Floor of a 61 kg indoor robot; 300 a year. Datum: its centre, front −y, mm.

- Drive wheels, 160 × 45, stand at x = ±185, axles 50 above the plate's top, moving 8 up and down.
- Castors swivel at (±72, ±158) and sweep 97 mm circles at plate height.
- Wheel guides, 12 mm, stand at (±140, ±42), true to their bushes. Each pair takes 300 N upward.
- M6 screws from below hold guides, and posts at (±140, ±88).
- M5 screws from above: (±146, ±121), (±146, ±138), (±105.5, −68), (±105.5, −8). From below: (0, 130), (0, 144).
- M4 screws pass at (0, ±172) and, on radius 214.5, at 63, 117, 128 and 170° either side of the front.
- A front panel slides on rearward by 8 mm pins, on that radius at ±10° and ±52°.
- A drain grommet needs a 20 mm hole at (114, 84).
- Panels leave a radius of 228. Floors are damp.

Everything mounts on one flat level, so this is a flat plate: 5 mm S235, laser-cut and powder coated against damp. Five millimetres gives the M5 screws a thread of one diameter in the plate itself, without nuts.

The guides must stand at the pitch of their bushes, and a clearance hole can't ensure that. Each gets a milled pocket, 12 mm wide and 2 mm deep, which leaves 3 mm under it for the screw to pull on. The pockets and the M5 threads are masked from the powder: 0.06 mm of it on each wall would narrow a pocket to 11.88 mm, too tight for a guide of 11.95 mm.

With a wheel 8 mm down, its chord at the plate's top is 2 × √(80² − 42²) = 136 mm. The notches are 140 mm long and start at x = 158, 4.5 mm inside the tyre. Castor openings of 108 mm leave 5.5 mm all round.

The front panel's pins run in 8.6 mm slots that are open to the front, so it slides on without a screw from below. The plate's radius of 221 mm stays 7 mm inside the panels.

The model, in FreeCAD:

```python
"""Base plate."""

import math
import FreeCAD as App
import Part
from FreeCAD import Vector

CLEAR = {3: 3.4, 4: 4.5, 5: 5.5, 6: 6.6}  # clearance holes


def sin(degrees):
    return math.sin(math.radians(degrees))


def cos(degrees):
    return math.cos(math.radians(degrees))


def polar(radius, bearing, z=0):
    return Vector(radius * sin(bearing), -radius * cos(bearing), z)


def ring_of(radius, bearings):
    return [tuple(polar(radius, a))[:2] for a in bearings]


def both_sides(*bearings):
    return [side * a for a in bearings for side in (-1, 1)]


def pairs(*points):
    """Each point and its twin at -x."""
    return [(side * x, y) for x, y in points for side in (-1, 1)]


def both_ends(points):
    """Each point at the rear and its twin at the front."""
    return [*points, *[(-x, -y) for x, y in points]]


def fours(x, y, centre=(0, 0)):
    return [(centre[0] + i * x, centre[1] + j * y) for i in (-1, 1) for j in (-1, 1)]


BASE_R = 221
BASE_T = 5
POST_X = 140
POST_Y = 88
POSTS = fours(POST_X, POST_Y)
PIPE_AT = (114, 84)
HOSE_GROMMET = (20, 15, 26, 22)  # grips the pipe in the base plate
WHEEL_WELL = (158, 70)  # inner x and half length of the notch
GUIDE_D = 12
GUIDE_Y = 42
GUIDE_FOOT = 2
GUIDES = fours(POST_X, GUIDE_Y)
CASTOR_X, CASTOR_Y = 72, 158
CASTORS = fours(CASTOR_X, CASTOR_Y)
CASTOR_WELL = 108  # 5.5 clear of the tyre as it swivels
BRIDGE_SCREWS = pairs((146, 121), (146, 138))
BRIDGE_PROP = (0, 172)
HEEL_SCREWS = [(0, 130), (0, 144)]
BATTERY = (200, 160, 120)
BATTERY_PLAY = 0.5
SIDE_STOP = (5.3, 10, 20)  # bore, diameter and height of the spacers that hold the pack sideways
TRAY_SCREWS = fours((BATTERY[0] + SIDE_STOP[1]) / 2 + BATTERY_PLAY, 30, (0, -38))
SEAM_BEARING = 55
SPACER_SLOT = (30, 8.6)
COVER_BLOCK_R = 214.5
SIDE_BLOCKS = (63, 117)
COVER_BLOCKS = {  # bearings of the panels' low fixings, in this plate, and of their high ones
    "Front cover": (both_sides(10, 52), both_sides(24, 51)), "Left cover": [list(SIDE_BLOCKS)] * 2,
    "Right cover": [[-a for a in SIDE_BLOCKS]] * 2, "Rear cover": (both_sides(128, 170), both_sides(141))}
LOW_BLOCKS = [a for rows in COVER_BLOCKS.values() for a in rows[0]]
FRONT_LOW_BLOCKS, REAR_LOW_BLOCKS = ([a for a in LOW_BLOCKS if (abs(a) > SEAM_BEARING) == rear] for rear in (False, True))  # the front panel's pins, and the other panels' screws


def bores(points, d, z=0, depth=BASE_T):
    """Upright holes, as tools: from z upward, or through the plate."""
    return [Part.makeCylinder(d / 2, depth, Vector(x, y, z)) for x, y in points]


def wheel_wells():
    """What the plate leaves open for the six wheels."""
    wells = []
    for x, y in pairs((WHEEL_WELL[0] + 50, 0)):
        notch = Part.makeBox(100, 2 * WHEEL_WELL[1], BASE_T, Vector(x - 50, y - WHEEL_WELL[1], 0))
        upright = [e for e in notch.Edges if e.BoundBox.ZLength > BASE_T / 2]
        wells.append(notch.makeFillet(6, upright))
    for x, y in CASTORS:
        well = Part.makeCylinder(CASTOR_WELL / 2, BASE_T, Vector(x, y, 0))
        # the cylinder's seam points outward, clear of the plate
        well.rotate(Vector(x, y, 0), Vector(0, 0, 1), math.degrees(math.atan2(y, x)))
        wells.append(well)
    return wells


def spacer_slot(x, y):
    """A slot with its round end about that point, running out toward -y."""
    length, r = SPACER_SLOT[0], SPACER_SLOT[1] / 2
    end = Part.Arc(Vector(x + r, y, 0), Vector(x, y + r, 0), Vector(x - r, y, 0)).toShape()
    sides = Part.makePolygon([Vector(x - r, y, 0), Vector(x - r, y - length, 0),
                              Vector(x + r, y - length, 0), Vector(x + r, y, 0)])
    return Part.Face(Part.Wire([end, *sides.Edges])).extrude(Vector(0, 0, BASE_T))


BASE_TAPPED = both_ends(BRIDGE_SCREWS) + TRAY_SCREWS + HEEL_SCREWS  # M5
FRONT_SKIRT_SCREWS, REAR_SKIRT_SCREWS = (ring_of(COVER_BLOCK_R, blocks) for blocks in (FRONT_LOW_BLOCKS, REAR_LOW_BLOCKS))

plate = Part.makeCylinder(BASE_R, BASE_T)
plate = plate.cut(wheel_wells())
plate = plate.cut([spacer_slot(x, y) for x, y in FRONT_SKIRT_SCREWS])  # open to the front
rim_corners = [e for e in plate.Edges
               if e.BoundBox.ZLength > BASE_T / 2
               and math.hypot(e.CenterOfMass.x, e.CenterOfMass.y) > BASE_R - 0.01]
plate = plate.makeFillet(1.5, rim_corners)
plate = plate.cut(
    bores(POSTS + GUIDES, CLEAR[6])
    + bores(BASE_TAPPED, 5)
    + bores([PIPE_AT], HOSE_GROMMET[0])
    + bores(REAR_SKIRT_SCREWS + both_ends([BRIDGE_PROP]), CLEAR[4]))
plate = plate.cut(bores(GUIDES, GUIDE_D, BASE_T - GUIDE_FOOT, GUIDE_FOOT))  # milled at the pitch of the bushes

result = plate
Part.show(result)
```
